Four screws hold the base covers of an indoor robot. At each of them a gap between frame and cover has to be filled, so that the thin cover is not pulled out of shape.

- On the frame's side: a flat aluminium plate with an M4 thread.
- On the other side: the inside of a 3 mm plastic cover, 9.2 mm from the plate on the screw's axis. It leans by 3 degrees, forward at two places and rearward at the other two.
- The M4 screw passes through; allow 1 kN of clamping force.
- The part must stay on the plate when the cover is taken off.
- One design for all four places; forty pieces a year.

A plain bought spacer would touch the leaning cover on one edge only. This one is a round post whose outer end is cut at 3 degrees, so it meets the cover flat. Because it is round, turning it by half a turn suits the opposite lean, and one design fits all four places.

The slope makes it a poor job for a lathe and an easy one for sintered PA12. It is 14 mm across with a 4.5 mm hole, and 9.2 mm long on its axis. That leaves 138 mm2 under the screw, so 1 kN presses with about 7 MPa, which nylon carries. The flat foot gives the same area for adhesive on the plate.

CAD program (FreeCAD, mm):

```python
"""Cover spacer. Between side plate and cover."""

import math
import FreeCAD as App
import Part
from FreeCAD import Vector

CLEAR = {2: 2.4, 2.5: 2.9, 3: 3.4, 4: 4.5, 5: 5.5, 6: 6.6, 8: 9}  # clearance holes
SKIN = 3
DRAFT = 3
PLATE_X = 194
PLATE_T = 6
FLANK_X = 218
BASE_DRAFT = DRAFT
COVER_REACH = 110


def cos(degrees):
    return math.cos(math.radians(degrees))


def tan(degrees):
    return math.tan(math.radians(degrees))


FLANK_AT_SCREW = FLANK_X - COVER_REACH * tan(BASE_DRAFT)

length = FLANK_AT_SCREW - SKIN / cos(BASE_DRAFT) - PLATE_X - PLATE_T
spacer = Part.makeCylinder(7, length + 1)
above = Part.makeBox(20, 20, 5, Vector(-10, -10, length))
above.rotate(Vector(0, 0, length), Vector(0, 1, 0), BASE_DRAFT)
spacer = spacer.cut(above)
spacer = spacer.cut(Part.makeCylinder(CLEAR[4] / 2, length + 1))

result = spacer
Part.show(result)
```
